- Forms the top or bottom edge of a low fence panel beside a machine.
- The panel hangs between two 60 mm square posts at 1,200 mm centres.
- Two uprights, 40 mm square, stand against the posts. They end where this part begins, and it must close their open ends.
- Welded wire mesh, 4 mm thick and 1,110 wide, lies on the panel's rear face and is welded on.
- People lean on it: 500 N at mid-length, horizontally.
- Indoors, wood dust. The finished panel is coated as one piece.
- Needed: 240 a year.

The posts leave 1,200 − 60 = 1,140 mm between their faces, and the rail takes all of it but 1 mm at each end. It can then lie across the ends of both uprights and close them, so they need no caps.

A rail of the full 1,140 mm has no play: a cut 0.5 mm too long, or the coating alone, keeps the panel from going in between anchored posts. So the rail is 1,138 mm long. I ask the designer of the uprights to set each of them 1 mm further in from its post, flush with the rail's ends; shim washers on each screw, between upright and post, then fill whatever gap the cut and the coating leave at either side, about 1 mm.

I choose S235 square tube, 40 x 40 x 3, the same width as the uprights. All faces lie flush, and the mesh meets one flat plane. Leaning with 500 N in the middle gives 500 x 1,138/4 = 142 N m; with a section modulus of 4,660 mm³ that is 31 MPa.

Two square saw cuts finish the part. It has no holes, because the panel is screwed to the posts through its uprights.

The part in CadQuery (millimetres):

```python
"""Mesh rail."""

import cadquery as cq

TUBE, TUBE_WALL = 40, 3  # square tube of the frames
POST = 60
FENCE_PITCH = 1200
PLAY = 1  # at each end, for the saw cut and the coating; shim washers at the screws fill it

LENGTH = FENCE_PITCH - POST - 2 * PLAY
BORE = TUBE - 2 * TUBE_WALL


def hollow(length, size, bore, wall):
    """A length of cold-formed hollow section."""
    outer = cq.Workplane("YZ").rect(size, size).extrude(length / 2, both=True).edges("|X").fillet(2 * wall)
    inner = cq.Workplane("YZ").rect(bore, bore).extrude(length / 2, both=True).edges("|X").fillet(wall)
    return outer.cut(inner)


result = hollow(LENGTH, TUBE, BORE, TUBE_WALL)
```
